- Closes one end of a hinge pin, and keeps a stack of links from sliding off it.
- The pin is 2 mm, h6, with plain ends. It stands 2.7 mm out of the outermost link's face, which is the datum.
- That link's eye is 9 mm across, and the cap bears on it.
- Another part comes to about 6 mm from the pin's axis.
- Load: 10 N along the pin, when the fingertip is knocked sideways.
- It must come off by hand tools to change a link, and go back on.
- It sits beside a neighbouring finger, so nothing sharp.
- 100 a year.

The plain pin offers nothing to screw or clip to, so the cap grips it by a press fit that can be pulled off again. PA12 gives enough for that, and a hundred small rings fit in a corner of a powder print.

The bore is reamed to 1.97 mm, 0.03 mm under the pin. Between its two 0.3 mm chamfers it grips over 2.2 mm, about 14 mm². The fit presses with roughly 17 MPa when new, so friction of 0.2 holds 17 × 14 × 0.2 = 48 N. If creep takes half of that, more than twice the 10 N is left.

At 2.8 mm high the cap covers the pin's end by 0.1 mm. Its 8.6 mm diameter stays inside the link's eye and clear of the part that passes. The outer rim is rounded with 1 mm for the neighbouring finger.

CAD program (FreeCAD, mm):

```python
"""Knee cap."""

import FreeCAD as App
import Part
from FreeCAD import Vector

LEAD_IN = 0.3
PIN_D = 2
CAP_D, CAP_T, CAP_EDGE, CAP_BORE = 8.6, 2.8, 1, PIN_D - 0.03


def mouths(part, diameter):
    """The round edges of that diameter."""
    return [e for e in part.Edges if isinstance(e.Curve, Part.Circle) and abs(2 * e.Curve.Radius - diameter) < 0.005]


cap = Part.makeCylinder(CAP_D / 2, CAP_T).cut(Part.makeCylinder(CAP_BORE / 2, CAP_T))
cap = cap.makeFillet(CAP_EDGE, [max(mouths(cap, CAP_D), key=lambda e: e.CenterOfMass.z)])
cap = cap.makeChamfer(LEAD_IN, mouths(cap, CAP_BORE))

result = cap
Part.show(result)
```
